Eight of these a year guide the ends of scissor arms in aluminium channels with 3 mm walls. Each turns on a 9.95 mm steel pin, half of them in round holes and half in slots, all 14 mm wide. Take the channel wall's outer face as datum. The bronze flange of the arm's bush lies 7.75 mm inside it, and up to 2.5 mm is free outside it under the pin's head or washer. The roller must also keep the arm from wandering sideways, with a few tenths of a millimetre of float. It carries up to about 180 N, and in a slot it moves slowly over some 94 mm, dry and indoors. The rear ends of the slots are also the deck's down stop. If the two lower channels alone stop the loaded deck, they take some 2130 N, of which about 740 N falls on each of their two short rollers there. The round holes at the front of these channels hold the arms against the same thrust, so the two short rollers in them take about 740 N each as well.

Running dry on aluminium calls for a material that slides without grease and does not score the slot. Acetal does both and turns cleanly from bar. In a round hole the pressure on the wall is 180 / (3 × 13.8) = 4.3 MPa, which is modest for it. A slot's side is flat and touches the roller along a line. With 60 N on each millimetre of wall, a radius of 6.9 mm and a contact modulus of 3070 MPa, the peak there is √(60 × 3070 / (π × 6.9)) = 92 MPa. Acetal that yields at 65 MPa begins to give under such a line at about 1.67 × 65 = 109 MPa, so it holds, but with little to spare. At the down stop the slot's end is round again, and 740 / (3 × 13.8) = 18 MPa, there and in the lower channels' round holes, is well within its strength.

The body is 13.8 mm in diameter, which leaves 0.2 mm in the slot, and the bore is 10.2 mm for free turning on the pin. A 22 mm flange outside the wall overlaps the slot by 4 mm on each side and gives the sideways guidance.

The body is 7.85 mm long. With its end against the bush, the flange would stand 0.1 mm off the wall, and the stack has a little more play beyond that. The flange is 2.2 mm thick, to fit in the 2.5 mm outside. Small chamfers at the bore and the body's tip help it on to the pin and into the slot.

The model, in CadQuery:

```python
"""Short roller."""

import cadquery as cq

SQUARE = 20  # thickness of a scissor arm
LEAD_IN = 0.5
STACK_Y = 222  # the plane between an inner and an outer arm
ARM_GAP = 2
OUTER_FACE = STACK_Y + ARM_GAP / 2 + SQUARE
BUSH_FLANGE = 1.25
TRACK_W = 60
ROLLER_D, ROLLER_BORE, ROLLER_FLANGE_D, ROLLER_FLANGE = 13.8, 10.2, 22, 2.2
ROLLER_FLOAT, ROLLER_END_PLAY = 0.2, 0.1
SHORT_ROLLER = STACK_Y + TRACK_W / 2 + ROLLER_FLOAT - OUTER_FACE - BUSH_FLANGE - ROLLER_END_PLAY


def turned(*outline):
    """A solid about Z from its half section, given as (diameter, z)."""
    return (
        cq.Workplane("XZ")
        .polyline([(d / 2, z) for d, z in outline])
        .close()
        .revolve(360, (0, 0), (0, 1))
    )


bore_d = ROLLER_BORE
body_d = ROLLER_D
length = SHORT_ROLLER
flange_d = ROLLER_FLANGE_D
flange = ROLLER_FLANGE

mouth = bore_d + 2 * LEAD_IN

result = turned(
    (bore_d, LEAD_IN - flange),
    (mouth, -flange),
    (flange_d, -flange),
    (flange_d, 0),
    (body_d, 0),
    (body_d, length - LEAD_IN),
    (body_d - 2 * LEAD_IN, length),
    (mouth, length),
    (bore_d, length - LEAD_IN),
)
```
